In an ice cream kiosk a small lift raises the filled cup to the hatch. It runs on an upright guide rail, and I need what holds that rail.

Datum: top of the 8 mm foot plate, at the middle of the plane the rail mounts on; u sideways, z up. The foot has 5.5 mm holes at u = ±16, 6 mm behind that plane. The rail is an MGN12, 225 mm long, centred at z = 119, with M3 screws every 25 mm. Its block must not run off the top end. The lift's nut housing passes at u = -38, and the freezer's underside is at z = 314.

The lift and its loaded cup weigh 1.1 kg; the cup hangs 74 mm in front. In a jam the drive pushes with 200 N there. Splashes of mix get wiped off. 300 a year.

The rail needs a flat, stiff back, so the column is a milled 6061-T6 plate, 56 × 12 mm and 289 mm high, anodised against splashes. It leaves 10 mm beside the nut housing and 25 mm under the freezer.

In a jam, 200 N × 74 mm = 15 N m bends it. At a rail hole the section modulus is 53 × 12² / 6 = 1,272 mm³, so the stress is 12 MPa. Stiffness counts for more: the normal 11 N bends the top by less than 0.1 mm.

Nine M3 through threads at 25 mm pitch take the rail. An M6 thread at u = 10, z = 237.5 takes a cap screw whose head sits 1 mm above the rail's end. At u = 0 it wouldn't stop the block: the head is 10 mm wide and 6 mm high, and the block's channel, made for a rail 12 mm wide and 8 mm high, would slide over it. At u = 10 the head covers u = 5 to 15 and catches the block's flank, which runs from u = 6 to 13.5 about 3 mm off the plate. In the foot, two M5 threads, 13 mm deep, lie in the middle of the thickness, with 3.5 mm of metal on each side. The top is a full round.

CAD program (build123d, mm):

```python
"""Lift column, drawn lying down: x is u, y is the height above the foot plate, and the rail mounts on the plane z = 0."""

import math
from build123d import *

CARRIER_LEVEL = 370
BEAM = (930, 120, 10)
BEAM_TOP = CARRIER_LEVEL + BEAM[2]
X_BLOCK_H = 28
CARRIAGE_Z, CARRIAGE_T, FOOT_T = BEAM_TOP + X_BLOCK_H, 10, 8
CARRIAGE_TOP = CARRIAGE_Z + CARRIAGE_T
COLUMN_SCREWS = (-16, 16)
COLUMN = (56, 12)
COLUMN_TOP = 715
Z_RAIL = (225, 12, 8, 25)
Z_RAIL_Z = 545
Z_STOP = Z_RAIL_Z + Z_RAIL[0] / 2 + 6  # height of the stop screw's thread
STOP_U = 10  # off the rail's middle, so that the screw's head meets the block's flank and not its channel
PITCH = {3: 0.5, 4: 0.7, 5: 0.8, 6: 1, 8: 1.25}


def front(x, y, z):
    return Plane((x, y, z), x_dir=(1, 0, 0), z_dir=(0, -1, 0)).location


def row(length, pitch):
    count = math.ceil(length / pitch)
    return [(k - (count - 1) / 2) * pitch for k in range(count)]


def path(points, closed=False):
    """Lines through (x, y) or (x, y, radius of that corner), as a wire."""
    return course([(p[0], p[1], 0) for p in points], [p[2] if len(p) > 2 else 0 for p in points], closed)


def course(points, radii, closed=False):
    spots, legs = [Vector(p) for p in points], []
    for k, (spot, radius) in enumerate(zip(spots, radii)):
        if not radius or not closed and k in (0, len(spots) - 1):
            legs.append((spot, None, spot))
            continue
        before, after = (spots[k - 1] - spot).normalized(), (spots[(k + 1) % len(spots)] - spot).normalized()
        half = math.radians(before.get_angle(after)) / 2
        reach, crown = radius / math.tan(half), (before + after).normalized() * (radius / math.sin(half) - radius)
        legs.append((spot + before * reach, spot + crown, spot + after * reach))
    edges = []
    for (start, crown, end), following in zip(legs, legs[1:] + legs[:1] if closed else legs[1:] + [None]):
        if crown is not None:
            edges.append(Edge.make_three_point_arc(start, crown, end))
        if following and (following[0] - end).length > 1e-6:
            edges.append(Edge.make_line(end, following[0]))
    return Wire(edges)


def outline(points):
    face = Face(path(points, closed=True))
    return face if face.normal_at().Z > 0 else -face


def holes(diameter, points):
    """Round holes in the open sketch."""
    with Locations(*points):
        Circle(diameter / 2, mode=Mode.SUBTRACT)


def drill(diameter, depth, places):
    """Holes into the open part, against each place's z axis."""
    with Locations(*places):
        Cylinder(diameter / 2, depth, align=(Align.CENTER, Align.CENTER, Align.MAX), mode=Mode.SUBTRACT)


def tap(size, depth, places):
    """Blind metric threads, with the tap drill three pitches deeper."""
    drill(size, depth, places)
    drill(size - PITCH[size], depth + 3 * PITCH[size], places)


COLUMN_FOOT = CARRIAGE_TOP + FOOT_T

half, height = COLUMN[0] / 2, COLUMN_TOP - COLUMN_FOOT
with BuildPart() as part:
    with BuildSketch():
        add(outline([(-half, 0), (half, 0), (half, height, half), (-half, height, half)]))
        holes(3, [(0, Z_RAIL_Z - COLUMN_FOOT + z) for z in row(Z_RAIL[0], Z_RAIL[3])])
        holes(6, [(STOP_U, Z_STOP - COLUMN_FOOT)])
    extrude(amount=-COLUMN[1])
    tap(5, 13, [front(u, 0, -COLUMN[1] / 2) for u in COLUMN_SCREWS])

result = part.part
```
